- Hollow axle of a robot's main joint: clamped to one link, it turns in the gear case of the next. 800 a year.
- Datum: the link's face, levels into the case.
- Link: recess of 109, 4.2 deep with a 0.2 friction shim (0.4); on a 90 circle, eleven M10 screws at 25 kN and one 8 mm dowel.
- Taper roller bearings: bore 120, level 18 to 47; bore 90, level 101 to 124. A 0.5 grease ring lies before the second.
- Lip seals: 115 at level 4 to 16; 85 at 125 to 137. The case's back ends at 140.
- Gear wheel: bore 100, web at level 63 to 73 on a 0.2 shim, eight M8 screws on a 140 circle.
- Cables need a 61 mm passage in a bush, whose 69 x 3 collar sits at the link's end.
- Peak torque 1,100 N m; oil inside.

Cables set the bore, not strength: at 66 mm, the 109 mm end sees only about 5 MPa of shear at 1,100 N m. The axle is turned from thick 42CrMo4 tube, which is tough enough for threads under high preload, and ground on its seats.

Diameters fall away on both sides of a 158 mm flange, so each bearing goes on from its own end. The flange takes the wheel's screws, and a 130 mm shoulder beside it backs the large bearing. The wheel centres on a 99.98 mm pilot.

The seals run on tracks of 115 and 85 mm, smaller than the bearing seats, so a bearing never scrapes them. Cones of 25 degrees open the lips during fitting.

At the link's end, eleven M10 threads hold 11 x 25 kN x 0.4 x 0.045 m = 4.95 kN m by friction. The dowel only sets the angle. A recess of 70 x 3.5 mm shuts in the bush's collar.

The model, in build123d:

```python
"""Main axle."""

import math
from types import SimpleNamespace as Sizes
from build123d import *

PUSH_PLAY = 0.02
EDGE = 0.5
PILOT = 4
SHRINK = 0.0024  # of the diameter, at the least; such wheels go on dry, at 160 C, over a bare shaft from liquid nitrogen
FRICTION_SHIM = 0.2  # diamond-coated, for a friction of 0.4 or more
SHIM = 0.5
PITCH = {3: 0.5, 4: 0.7, 5: 0.8, 6: 1, 8: 1.25, 10: 1.5, 12: 1.75, 16: 2}
MAIN_MOTOR = Sizes(square=100, flange=10, body=132, length=175, tail=92, pilot=80, circle=115, screw=8, hole=9,
                   shaft=(24, 29), nose=0, socket=10, pin=(4, 22), rotor=(50, 62))
ELBOW_MOTOR = Sizes(square=70, flange=7, body=92, length=118, tail=60, pilot=50, circle=80, screw=5, hole=5.5,
                    shaft=(14, 27), nose=0, socket=8, pin=(3, 16), rotor=(37, 46))
ROLL_MOTOR = Sizes(square=60, flange=7, body=82, length=108, tail=54, pilot=50, circle=70, screw=4, hole=4.5,
                   shaft=(14, 21), nose=0, socket=8, pin=(3, 16), rotor=(28, 32))
LAY_TEETH = 13
FLOAT = 2
END_GAP = 2
LEAD_IN = 25


def gearing(**sizes):
    """The levels and centre distances that follow from a gearbox's teeth and bearings."""
    g = Sizes(**sizes)
    g.outer_at = g.outer_seal[2] + 6
    g.shoulder_at = g.outer_at + g.outer[2]
    g.split = g.shoulder_at + 3
    g.web_at = g.split + 1 + g.flange[1]
    g.rim_top = g.web_at + g.web + g.wheel_screws[0]
    g.lay_wheel_at = g.rim_top + 3
    g.floor = g.lay_wheel_at + g.lay_width + FLOAT + END_GAP
    g.inner_seal_at = g.floor + g.inner[2] + 1
    g.top = g.inner_seal_at + g.inner_seal[2] + 3
    g.needle_ends = (g.split - g.needle[2] - 1, g.floor + g.needle[2] + 1)
    g.lay_ends = (g.needle_ends[0] - 1, g.needle_ends[1] + 1)
    g.pocket_ends = (g.lay_ends[0] - FLOAT, g.lay_ends[1] + g.bush[2] + FLOAT)
    g.spring_room = g.bush[2] - g.bush[4] + FLOAT
    g.lay_out = g.module * (g.teeth + LAY_TEETH) / 2
    g.lay_teeth_at, g.wheel_seat = g.rim_top - g.width - 1, g.needle[0] + 2
    g.wheel_pilot = g.inner[0] + 2 * g.collar
    g.wheel_fit = round(g.wheel_seat * (1 + SHRINK), 2)
    g.pinion_at = g.rim_top + 1.5 + g.pinion
    g.motor_out = g.fine * (g.lay_teeth + g.motor_teeth) / 2
    return g


MAIN = gearing(name="Main", module=2, teeth=129, width=28, fine=1, lay_teeth=157, lay_width=13, motor_teeth=12, pinion=18.5, bush=(10, 15, 16, 20, 2.5),
               bore=66, ends=(109, 80), flange=(158, 12), web=10, collar=5, outer=(120, 165, 29), inner=(90, 125, 23),
               outer_seal=(115, 150, 12), inner_seal=(85, 110, 12), needle=(20, 26, 16), top_needle=(20, 26, 18), spring=(15.5, 28, 170),
               wheel_screws=(8, 20, 8, 140), link_screws=(10, 35, 12, 90), link_dowel=(8, 20), grip=16, lid_screw=(8, 25), lid_grip=11, rim=22,
               dowel=(8, 20), motor=MAIN_MOTOR, motor_screw=25)
ELBOW = gearing(name="Elbow", module=1.5, teeth=109, width=25, fine=0.7, lay_teeth=165, lay_width=9, motor_teeth=13, pinion=14.5, bush=(6, 10, 16, 14, 2),
                bore=40, ends=(64, 44.5), flange=(98, 11), web=10, collar=3, outer=(70, 100, 20), inner=(50, 72, 15),
                outer_seal=(68, 90, 10), inner_seal=(48, 62, 8), needle=(15, 21, 12), top_needle=(15, 21, 12), spring=(10.5, 29, 115),
                wheel_screws=(6, 20, 8, 85), link_screws=(6, 25, 12, 53), link_dowel=(6, 12), grip=12, lid_screw=(5, 20), lid_grip=10, rim=16,
                dowel=(5, 12), motor=ELBOW_MOTOR, motor_screw=16)
ROLL = gearing(name="Roll", module=1.25, teeth=87, width=14, fine=0.7, lay_teeth=118, lay_width=7, motor_teeth=13, pinion=14.5, bush=(4, 8, 12, 12, 2),
               bore=22, ends=(54, 29), flange=(85, 8), web=5, collar=2.5, outer=(60, 85, 13), inner=(35, 55, 10),
               outer_seal=(58, 80, 8), inner_seal=(32, 47, 7), needle=(12, 16, 10), top_needle=(12, 16, 10), spring=(8.5, 24, 33),
               wheel_screws=(5, 12, 6, 74), link_screws=(6, 20, 8, 37), link_dowel=(6, 12), grip=10, lid_screw=(5, 20), lid_grip=10, rim=15,
               dowel=(5, 12), motor=ROLL_MOTOR, motor_screw=16)
FITS = {"h5": {10: (-6, 0), 18: (-8, 0), 30: (-9, 0), 50: (-11, 0)}, "k5": {10: (1, 7), 18: (1, 9), 30: (2, 11), 50: (2, 13), 80: (2, 15)},
        "m5": {50: (9, 20), 80: (11, 24), 120: (13, 28)}, "H6": {18: (0, 11), 30: (0, 13), 50: (0, 16), 80: (0, 19), 120: (0, 22)},
        "M6": {30: (-17, -4), 50: (-20, -4)}, "N6": {30: (-24, -11), 50: (-28, -12), 80: (-33, -14)}, "R6": {18: (-31, -20), 30: (-37, -24)},
        "P6": {30: (-31, -18)}, "P7": {80: (-51, -21), 120: (-59, -24), 180: (-68, -28)}}
SHAFT, HOUSING = 0, 1
TIGHT_ON_SHAFT, TIGHT_IN_STEEL, TIGHT_IN_ALLOY = ("k5", "H6"), ("h5", "M6"), ("h5", "N6")
PRESSED_IN_AXLE, PRESSED_IN_GEAR = ("h5", "N6"), ("h5", "P6")
BEARING_FITS = {**dict.fromkeys((MAIN.outer, MAIN.inner, ELBOW.outer, ELBOW.inner), ("m5", "P7")), ROLL.outer: TIGHT_ON_SHAFT, ROLL.inner: TIGHT_IN_ALLOY,
                **dict.fromkeys((MAIN.needle, MAIN.top_needle), ("h5", "N6")), **dict.fromkeys((ELBOW.needle, ROLL.needle), ("h5", "R6"))}


def seat_limits(size, side):
    """The least and the largest diameter of a bearing's seat on its shaft or in its housing."""
    steps = FITS[BEARING_FITS[size][side]]
    return next([size[side] + limit / 1000 for limit in band] for most, band in steps.items() if size[side] <= most)


def fitted(size, side):
    """The diameter that the seat is cut to: the middle of its band."""
    return round(sum(seat_limits(size, side)) / 2, 2)


def polar(radius, angle, centre=(0, 0)):
    return centre[0] + radius * math.cos(math.radians(angle)), centre[1] + radius * math.sin(math.radians(angle))


SHAFT_REAR_BEARING, SHAFT_FRONT_BEARING = (15, 24, 5), (15, 32, 9)
BEARING_FITS.update({SHAFT_REAR_BEARING: PRESSED_IN_AXLE, SHAFT_FRONT_BEARING: TIGHT_ON_SHAFT})
TILT_BEARING, CROSS_BEARING, WEB_BEARING = (45, 58, 7), (10, 26, 8), (8, 16, 5)
DOUBLE_BEARING = (12, 28, 12)
TURN_BEARING = (17, 35, 14)
FLANGE_BEARING = (20, 37, 9)
BEARING_FITS.update({WEB_BEARING: TIGHT_ON_SHAFT, **dict.fromkeys((TILT_BEARING, CROSS_BEARING), TIGHT_IN_ALLOY),
                     DOUBLE_BEARING: PRESSED_IN_GEAR, **dict.fromkeys((TURN_BEARING, FLANGE_BEARING), TIGHT_IN_STEEL)})
CABLE_BUSH = Sizes(bore=61, beyond=4, collar=(69, 3), recess=(70, 3.5))
ON_PLANE = (Align.CENTER, Align.CENTER, Align.MIN)


def spots(plane, height, points, way=1):
    """Places at points of a level, each with its z along the plane's normal or against it."""
    return [Plane(plane.from_local_coords((*p, height)), plane.x_dir, plane.z_dir * way).location for p in points]


def circle_of(count, diameter, start=0, centre=(0, 0)):
    return [polar(diameter / 2, start + 360 * k / count, centre) for k in range(count)]


def boss(plane, points, d, start, end, draft=0, mode=Mode.ADD):
    """Round bosses, or with Mode.SUBTRACT bores, from one level to another."""
    with Locations(*spots(plane, start, points, 1 if end > start else -1)):
        if draft:
            Cone(d / 2 + abs(end - start) * math.tan(math.radians(draft)), d / 2, abs(end - start), align=ON_PLANE, mode=mode)
        else:
            Cylinder(d / 2, abs(end - start), align=ON_PLANE, mode=mode)


def bore(plane, points, d, start, end):
    boss(plane, points, d, start, end, mode=Mode.SUBTRACT)


def blind(places, d, depth, core, extra, tip=140):
    """Blind holes that are tapped or reamed to a depth, and drilled a little deeper."""
    point = core / 2 / math.tan(math.radians(tip / 2))
    hole = revolved([(0, 1), (0, -depth - extra - point), (core / 2, -depth - extra), (core / 2, -depth), (d / 2, -depth), (d / 2, 1)])
    with Locations(*places):
        add(hole, mode=Mode.SUBTRACT)


def tapped(places, d, depth):
    blind(places, d, depth, d - PITCH[d], 2 * PITCH[d])


def reamed(places, d, depth, **drill):
    blind(places, d, depth, d - 0.2, 0.5, **drill)


def revolved(points):
    with BuildPart() as body:
        revolve(Face(Wire.make_polygon([(r, 0, z) for r, z in points])), Axis.Z)
    return body.part


def turned(start, outside, inside=(), edge=EDGE):
    """A turned blank along z. outside and inside are steps from start, (diameter, up to) or for a cone (first, last diameter, up to);
    outer corners are chamfered."""
    def chain(steps):
        ends = [end for step, low in zip(steps, [start] + [s[-1] for s in steps]) for end in ((step[0] / 2, low), (step[-2] / 2, step[-1]))]
        return [end for end, last in zip(ends, [None] + ends) if end != last]
    corners = chain(outside) + chain(inside or [(0, outside[-1][-1])])[::-1]
    points = []
    for before, here, after in zip(corners[-1:] + corners, corners, corners[1:] + corners[:1]):
        come, go = Vector(here) - Vector(before), Vector(after) - Vector(here)
        if here[0] and edge and come.cross(go).Z > 0.95 * come.length * go.length and min(come.length, go.length) > 1.5 * edge:
            points += [tuple(Vector(here) - come.normalized() * edge)[:2], tuple(Vector(here) + go.normalized() * edge)[:2]]
        else:
            points.append(here)
    return revolved(points)


def link_screws(g):
    return circle_of(*g.link_screws[2:])[1:]


def link_dowel(g):
    return circle_of(1, g.link_screws[3])


def axle_mouth(g):
    """An axle's bore at the link's end, where the main axles have a recess for the cable bush's collar"""
    return CABLE_BUSH.recess[0] if g is MAIN else g.bore


g = MAIN

tracks = (g.outer_seal[0], g.inner_seal[0])
cones = [round((track - end) / 2 / math.tan(math.radians(LEAD_IN)), 1) for track, end in zip(tracks, g.ends)]
inside = [(g.bore, g.top - SHAFT_REAR_BEARING[2]), (fitted(SHAFT_REAR_BEARING, HOUSING), g.top)] if g is ROLL else [(g.bore, g.top)]
if g is MAIN:
    inside.insert(0, (axle_mouth(g), CABLE_BUSH.recess[1] - PILOT))
with BuildPart() as axle:
    add(turned(-PILOT, [(g.ends[0], 1), (g.ends[0], tracks[0], 1 + cones[0]), (tracks[0], g.outer_at - SHIM), (fitted(g.outer, SHAFT), g.shoulder_at),
                        (g.outer[0] + 2 * g.collar, g.split + 1), (g.flange[0], g.web_at - FRICTION_SHIM), (g.wheel_pilot - PUSH_PLAY, g.floor - SHIM * (g is MAIN)),
                        (fitted(g.inner, SHAFT), g.floor + g.inner[2]), (tracks[1], g.top - cones[1]), (tracks[1], g.ends[1], g.top)], inside))
    bore(Plane.XY, circle_of(*g.wheel_screws[2:]), g.wheel_screws[0], g.split, g.web_at)
    tapped(spots(Plane.XY, -PILOT, link_screws(g), -1), g.link_screws[0], g.link_screws[1] - g.grip + 0.5)
    reamed(spots(Plane.XY, -PILOT, link_dowel(g), -1), g.link_dowel[0], g.link_dowel[1] / 2)

result = axle.part
```
